A saddle of about 510 kg runs along a boom at up to 500 mm/s and must end its travel on rubber buffers. The buffers are 30 mm in diameter, face each other 2,468 mm apart, and have their centres 20 mm out from the boom's face. The saddle's plate, of weldable steel, is 430 mm wide and passes 55 mm from that face. What's missing is the piece on the saddle that meets both buffers and leaves 2,158 mm of travel. It may not touch the boom, whose painted face can be a few millimetres out. The drive may still push with 5 kN at the stop. The build rate is 40 a year.

Travel fixes the length: 2,468 - 2,158 = 310 mm, so one straight bar can serve both buffers with its two ends. I saw it from mild steel and weld it to the back of the saddle plate; nothing on it needs machining.

It stands 45 mm out from the plate, which leaves about 10 mm to the boom's face for paint and weld distortion. The buffer reaches from 5 to 35 mm out, so the bar's end covers 25 of its 30 mm. The height is 30 mm, the same as the buffer.

At full speed the saddle brings ½ x 510 x 0.5² = 64 J. If the buffer gives 10 mm, that is 6.4 kN on average, plus the drive's 5 kN. A buffer's force climbs as it is squeezed, so the peak is about twice that sum, 23 kN. Over the 630 mm² of buffer that meets the bar this is about 36 MPa, which is a lot for rubber. Before the saddle runs at full speed, the buffers' maker must confirm that one takes 114 J a stop (the 64 J and the drive's 50 J); if not, the saddle has to come to its ends more slowly or meet bigger buffers. The force acts 35 mm from the plate, and long welds down the 310 mm sides hold that easily.

CAD program (build123d, mm):

```python
"""Striker. Its welded face lies on the saddle plate at z = 0; z points to the boom, and x runs along it."""

from build123d import *

STRIKER = (310, 45, 30)


def panel(x0, x1, y0, y1, r=0, mode=Mode.ADD):
    with Locations(((x0 + x1) / 2, (y0 + y1) / 2)):
        RectangleRounded(x1 - x0, y1 - y0, r, mode=mode) if r else Rectangle(x1 - x0, y1 - y0, mode=mode)


def bar(w, h, t, r=0):
    with BuildSketch() as outline:
        panel(-w / 2, w / 2, -h / 2, h / 2, r)
    extrude(outline.sketch, amount=t)


w = STRIKER[0]
h = STRIKER[2]
t = STRIKER[1]
r = 0

with BuildPart() as piece:
    bar(w, h, t, r)

result = piece.part
```
